- The fixed rest under a board that a clamp jaw presses down. The board's finished face lies on it and mustn't be marked.
- Datum: the cylinder's front face and the rod axis. The board lies 25 mm above the face, with its edge 11 mm from the axis.
- The jaw presses along a line 36 mm wide, about 21 mm from the axis: up to 154 N normally, 307 N at most.
- Two M6 threads in the face, 10 mm deep, are 17 mm from the axis and 34 mm apart.
- The 16 mm rod slides to 12 mm above the face. A link above it stays within 7.5 mm of the axis up to the board.
- Room: 35 mm outwards from the axis, 56 mm along the row of threads.
- It must stay tight for years. 400 a year.

A finished face calls for plastic, and acetal is stiff enough to hold a height of 25 mm under 307 N. At 400 a year a solid this thick is better milled from plate than moulded.

It reaches from 5 to 28 mm off the axis, so the jaw's line at 21 mm falls well inside it. An 18 mm round relief leaves 1 mm round the rod and clears the link. The top is 50 mm long and drops 2.5 mm over the last 12 mm at each end, so only the middle 26 mm carries the board; the jaw's line overhangs it at both ends.

Acetal creeps under a tight screw. The two holes are therefore 9 mm, to take pressed steel sleeves that carry the preload. The counterbores are 11.5 mm wide with their seat 10.5 mm above the underside, held to ±0.03 mm to suit the sleeves. Screw heads end about 7 mm below the board.

The model, in build123d:

```python
"""Block."""

from build123d import *

LEAD_IN = 0.3
BOLT_PITCH = 34  # CQ2 size 32 mounting faces, 4 x M6 at each end
BOLT_AT = BOLT_PITCH / 2
BLOCK_X0, BLOCK_X1, BLOCK_W, BLOCK_H = 5, 28, 50, 25
BLOCK_RAMP_L, BLOCK_RAMP_H, BLOCK_RELIEF_D = 12, 2.5, 18
BLOCK_SINK_D, BLOCK_SEAT_Z = 11.5, 10.5
BLOCK_HOLE_D = 9


def block_outline():
    """The block's face as (y, z): its top falls away at both ends."""
    half, low = BLOCK_W / 2, BLOCK_H - BLOCK_RAMP_H
    return [(-half, 0), (half, 0), (half, low), (half - BLOCK_RAMP_L, BLOCK_H),
            (BLOCK_RAMP_L - half, BLOCK_H), (-half, low)]


with BuildPart() as block:
    with BuildSketch(Plane.YZ.offset(BLOCK_X0)):
        Polygon(*block_outline(), align=None)
    extrude(amount=BLOCK_X1 - BLOCK_X0)
    Hole(BLOCK_RELIEF_D / 2)
    with Locations((BOLT_AT, 0, BLOCK_H)), GridLocations(0, BOLT_PITCH, 1, 2):
        CounterBoreHole(BLOCK_HOLE_D / 2, BLOCK_SINK_D / 2, BLOCK_H - BLOCK_SEAT_Z)
    chamfer([rim.edge() for rim in block.faces().sort_by(Axis.Z)[0].inner_wires()], LEAD_IN)

result = block.part
```
